Over the battery box of a toy car the pupils want a flat platform for light cardboard additions, at least 50 x 65 mm, with holes for their 2 mm rods at 5 mm pitch. Please design that platform.

All positions are from the middle of the car deck's top face, x forward. Four 2 mm steel posts rise from the deck at x -57.5 and -2.5, y ±35. Their tops, chamfered 0.3 mm, end at 32.5 mm and must not stand proud. Children push the platform on by hand and should feel when it is home.

The battery box below fills x -56 to -23 and y ±34, up to 20.5 mm, and is lifted 5 mm before it slides out sideways. A belt runs past in front, so stay behind x 10. Indoor use; 50,000 pieces a year.

The plate is injection-moulded ABS, 60 x 75 x 2.5 mm. With its top level with the post ends at 32.5 mm, its underside is at 30 mm. That leaves 9.5 mm over the box, enough for the 5 mm lift.

Each post enters from the smooth lower face through a 2.04 mm bore that keeps it upright. Four crush ribs, 1 mm long on a 1.94 mm circle, grip it. At the top the bore closes in a cone, so the post's chamfer stops there with its end flush. That is the stop the child feels.

Ten slots of 3.4 mm save plastic. Spare 1.98 mm holes hold the pupils' rods, in long rows at 5 mm pitch; those in the cross bands stand 6 mm apart. The front edge runs through a row of holes and shows nine half-holes. Snapping grooves 0.6 mm deep are on the upper face.

The part in build123d (millimetres):

```python
"""Canopy: the rear half of a 120 mm plate, drawn upside down.

z = 0 is its smooth underside, 30 mm above the deck's top, and -z points up. x is as on the car, and y runs to the right.
"""

import math
from build123d import *

PITCH = 5
ROD_D = 2
SLIDE_D, RAMP_L = 2.04, 0.2  # the bore that keeps a post square, and the ramp from it to the ribs' crests
PRESS_D = 1.94
PLATE_HOLE_D = 1.98  # the plates' spare holes
RIBS, RIB_W, RIB_L = 4, 0.25, 1  # a post crushes their crests, so the ABS round it stretches under 1 %
PILOT_D = 1.8  # takes a tapping screw
LEAD_IN = 0.3
DRAFT = 1
SIDES = (-1, 1)  # each way from the middle
DECK_L, DECK_W, PLATE_T, PLATE_R = 120, 75, 2.5, 1
EDGE_Y = DECK_W / 2 - PITCH / 2
END_X = DECK_L / 2 - PITCH / 2
SLOT_W, SLOT_R, SLOT_PITCH, SLOT_FIRST, SLOTS = 3.4, 0.4, 6, 7, 5
SLOT_YS = [SLOT_FIRST + k * SLOT_PITCH for k in range(SLOTS)]
SLOT_L = 10 * PITCH
SCORE_PITCH, SCORE_W, SCORE_DEPTH = 10, 1, 0.6
WINDOW_L = 35
POSTS = [(x, side * EDGE_Y) for x in (-END_X, -PITCH / 2) for side in SIDES]


def both(values):
    return [side * v for side in SIDES for v in values]


def plate_holes():
    columns = both([PITCH / 2 + k * PITCH for k in range(round(DECK_L / 2 / PITCH))])
    rows = [(x, y) for x in columns for y in both([PITCH / 2, EDGE_Y])]
    bands = [(x, y) for x in both([PITCH / 2, END_X]) for y in both(SLOT_YS)]
    spine = [(x, 0) for x in [0, *both(range(PITCH, SLOT_L + 1, PITCH))]]
    waist = [(0, y) for y in both([y + SLOT_PITCH / 2 for y in SLOT_YS[:-1]])]
    return rows + bands + spine + waist


def socket_outline(depth, d, land):
    """The side of a bore that takes a rod's end, from its mouth at z = 0: lead-in, sliding bore, and the land, which ends at the rod's chamfer."""
    grip = depth - LEAD_IN - land
    return [(SLIDE_D / 2 + LEAD_IN, 0), (SLIDE_D / 2, LEAD_IN), (SLIDE_D / 2, grip - RAMP_L), (d / 2, grip), (d / 2, depth - LEAD_IN)]


def post_socket():
    """The room for a post, down from z = 0: a sliding bore with crush ribs. The post's chamfer stops on a cone when its end is flush"""
    bore, tip = SLIDE_D / 2, ROD_D / 2 - LEAD_IN
    side = [(bore + LEAD_IN, 0), (bore, LEAD_IN), (bore, PLATE_T - (bore - tip)), (tip, PLATE_T)]
    rib = [*socket_outline(PLATE_T, PRESS_D, RIB_L)[2:-1], (PRESS_D / 2, PLATE_T), (bore, PLATE_T)]
    with BuildPart() as room:
        with BuildSketch(Plane.XZ):
            Polygon((0, 0), *[(r, -z) for r, z in side], (0, -PLATE_T), align=None)
        revolve()
        for k in range(RIBS):
            with BuildSketch(Plane.XZ.rotated((0, 0, k * 360 / RIBS))):
                Polygon(*[(r, -z) for r, z in rib], align=None)
            revolve(revolution_arc=math.degrees(2 * RIB_W / PRESS_D), mode=Mode.SUBTRACT)
    return room.part


def slotted_plate(window=False, pilots=()):
    """The whole 120 mm plate, before it is halved: smooth face on z = 0, snapping grooves in the other."""
    with BuildPart() as plate:
        with BuildSketch():
            RectangleRounded(DECK_L, DECK_W, PLATE_R)
        extrude(amount=-PLATE_T, taper=DRAFT)
        with BuildSketch():
            with Locations(*[(x, y) for x in both([DECK_L / 4]) for y in both(SLOT_YS)]):
                RectangleRounded(SLOT_L, SLOT_W, SLOT_R)
            if window:
                with Locations((DECK_L / 2 - PITCH - WINDOW_L / 2, SLOT_YS[2])):
                    RectangleRounded(WINDOW_L, 2 * SLOT_PITCH + SLOT_W, SLOT_R)
        extrude(amount=-PLATE_T, mode=Mode.SUBTRACT)
        with BuildSketch(Plane.XZ):
            with Locations((0, -PLATE_T)), GridLocations(SCORE_PITCH, 0, DECK_L // SCORE_PITCH - 1, 1):
                Polygon((-SCORE_W / 2, 0), (SCORE_W / 2, 0), (0, SCORE_DEPTH), align=None)
        extrude(amount=DECK_W / 2, both=True, mode=Mode.SUBTRACT)
        with BuildSketch(Plane.YZ):
            with Locations((0, -PLATE_T)):
                Polygon((-SCORE_W / 2, 0), (SCORE_W / 2, 0), (0, SCORE_DEPTH), align=None)
        extrude(amount=DECK_L / 2, both=True, mode=Mode.SUBTRACT)
        with Locations(*[at for at in plate_holes() if at not in [*pilots, *POSTS]]):
            Hole(PLATE_HOLE_D / 2)
        with Locations(*POSTS):
            add(post_socket(), mode=Mode.SUBTRACT)
        if pilots:
            with Locations(*pilots):
                Hole(PILOT_D / 2)
    return plate.part


with BuildPart() as canopy:
    add(slotted_plate())
    split(bisect_by=Plane.YZ, keep=Keep.BOTTOM)

result = canopy.part
```
